Across the middle of a solar panel runs a 17 mm strip between the cells, where a conductor must gather 17.4 A from one column's upper and lower strings and take it rearward to a copper plate. Measured from the middle of the column pair and from the cells' front faces, twelve wires from above and twelve below reach its front at depth zero, 9.75 to 202.25 mm out, and stop 1.55 mm short of the strip's centre line; a rear opening, 9 mm along the strip and 11 mm across with corners of 2 mm radius, is centred on the pair's middle, and the plate's tab, 10 mm wide, lies 6.5 to 12.5 mm out and 5.13 mm back. Another live tail stands in the opening 3 mm beyond the middle, and backsheet and plate are lowered over both tails, on 500,000 panels a year with two such conductors each.

Solder-coated copper strip of 8 x 0.4 mm does this in one piece, soldered to the wires and to the plate. The 0.19 m that the wires meet has 0.0175 x 0.19 / 3.2 = 1.04 milliohm. The current builds up along it, so the loss there is 17.4² x 0.00104 / 3 = 0.105 W. The last 15 mm to the tab, of 0.08 milliohm, carry all of the current and add 17.4² x 0.00008 = 0.024 W, which makes 0.13 W.

The 8 mm width gives every wire a lap of 2.45 mm and stays 4.5 mm clear of the cells on both sides. It also passes the 11 mm opening, whose rounded corners leave 1.3 mm to spare at each edge. The tail rises 3.2 mm from the pair's middle, which leaves 6 mm to the other one.

The strip is first bent to an L. Its upright tail lets backsheet and plate come down over it, and is then folded outward, where it covers 5.7 mm of the tab's length for soldering. Both bends have an inner radius of one thickness. That stretches the outside by 0.2 / 0.6 = 33%, so the copper must be soft.

The part in FreeCAD (millimetres):

```python
"""Outer ribbon. x counts from the middle of the column pair; z runs rearward from the middle of the strip's thickness, 0.2 mm behind the cells' front faces."""

import math

import FreeCAD as App
import Part
from FreeCAD import Vector

FILM_T = 0.45
CELL_T = 0.18
BACKSHEET_T = 0.3
LAYER_T = FILM_T + CELL_T / 2  # a film with the circuit sunk into it
RIBBON_T, RIBBON_R = 0.4, 0.6  # thickness, and radius of the bends' middle
RIBBON_W = 8
RIBBON_REACH = 204  # from the middle of a pair of columns
TAIL_X, TAIL_FOLD = 3.2, 9
WALL = 1.6
RIB_H = 1
BED_H = 0.6
FLOOR_AT = BED_H + WALL
PLATE_T = 1
PLATE_AT = FLOOR_AT + RIB_H
PLATE_TOP = PLATE_AT + PLATE_T
TAIL_H = LAYER_T + BACKSHEET_T + CELL_T / 2 + PLATE_TOP
TAIL = [(TAIL_X + TAIL_FOLD, TAIL_H), (TAIL_X, TAIL_H), (TAIL_X, 0)]  # up into the junction box that holds the plate behind the backsheet, then folded onto the plate's tab
OUTER_PATH = [*TAIL, (RIBBON_REACH, 0)]


def side(d):
    """The points along one side of the ribbon, d outwards from its middle."""
    start, top, foot, end = [Vector(x, -RIBBON_W / 2, z) for x, z in OUTER_PATH]
    upper = top + Vector(RIBBON_R, 0, -RIBBON_R)  # centres of the bends
    lower = foot + Vector(RIBBON_R, 0, RIBBON_R)
    r = RIBBON_R + d
    k = r * math.sqrt(0.5)
    return [
        start + Vector(0, 0, d),
        upper + Vector(0, 0, r),
        upper + Vector(-k, 0, k),
        upper + Vector(-r, 0, 0),
        lower + Vector(-r, 0, 0),
        lower + Vector(-k, 0, -k),
        lower + Vector(0, 0, -r),
        end + Vector(0, 0, -d),
    ]


def side_edges(p):
    return [
        Part.LineSegment(p[0], p[1]).toShape(),
        Part.Arc(p[1], p[2], p[3]).toShape(),
        Part.LineSegment(p[3], p[4]).toShape(),
        Part.Arc(p[4], p[5], p[6]).toShape(),
        Part.LineSegment(p[6], p[7]).toShape(),
    ]


outer = side(RIBBON_T / 2)
inner = side(-RIBBON_T / 2)[::-1]
profile = Part.Wire(
    side_edges(outer)
    + [Part.LineSegment(outer[-1], inner[0]).toShape()]
    + side_edges(inner)
    + [Part.LineSegment(inner[-1], outer[0]).toShape()]
)

result = Part.Face(profile).extrude(Vector(0, RIBBON_W, 0))
Part.show(result)
```
